On the rear axle of a toy car, something has to keep each wheel at its distance from the bearing in the middle. The piece is in plain sight and turns loosely with the axle.

- Axle: 2.5 mm diameter.
- Inner neighbour: a flat face 19.0 mm from the car's middle, at least 4.5 mm across. On one side it is a gear's hub, whose hole is 2.8 mm wide at the mouth, on the other a washer with a 2.7 mm hole.
- Outer neighbour: the end of a wheel's hub, 4 mm across, 38.25 mm from the car's middle. Its chamfer leaves a flat face 3.4 mm across, which reaches only 1.4 mm from the axle's middle where the hub has a flat on its side.
- The same piece must serve on both sides.
- It takes end thrust only, when the car is pushed sideways; no wheel load passes through it.
- It must not rust, and needs no coating that a child could scratch off.
- Two in each car: 4,000 a year.

A plain length of tube does the whole job. The two faces are 38.25 - 19.0 = 19.25 mm apart, and that is its length.

I saw it from 304 stainless capillary tube, 3.0 mm outside and 2.6 inside. That is a stock form, so nothing has to be bored, and the metal stays bright without a coating. The saw leaves burrs that could cut a child or catch on the axle, so both ends are deburred, inside and out. The bore leaves 0.1 mm over the axle, enough to slide on by hand and little enough to sit straight.

At 3 mm outside, its ring-shaped end is wide enough to bear on both neighbours. It reaches 0.1 mm past the mouth of the gear's hole and 0.15 mm past the washer's, and it lies on the hub's 3.4 mm face but for a sliver 0.1 mm wide at the hub's flat. The wall is only 0.2 mm, which is enough for end thrust on so short a tube. The ends are square and there are no other features, so the piece has no right or wrong way round.

The part in CadQuery (millimetres):

```python
"""Rear sleeve, along z. Its inner end is z = 0, which lies 19.0 mm from the car's middle."""

import cadquery as cq

REAR_TRACK = 84
DISC_T = 4.5  # stock cast sheet
HUB_L = 6
HUB_IN = HUB_L - DISC_T / 2
AXLE_D = 2.5  # cold-drawn rod, left unhardened, so that a fall bends it and doesn't snap it
TUBE_BORE = AXLE_D + 0.1  # the capillary tube's stock bore
SLEEVE_D = 3
SLEEVE_BORE = TUBE_BORE
GEAR_L = 5.5  # over its hub
GEAR_Y = 13.5  # from the car's middle to the gear's inner face
REAR_SLEEVE_L = REAR_TRACK / 2 - HUB_IN - GEAR_Y - GEAR_L
bore = SLEEVE_BORE
outside = SLEEVE_D
length = REAR_SLEEVE_L

result = cq.Workplane("XY").circle(outside / 2).circle(bore / 2).extrude(length)
```
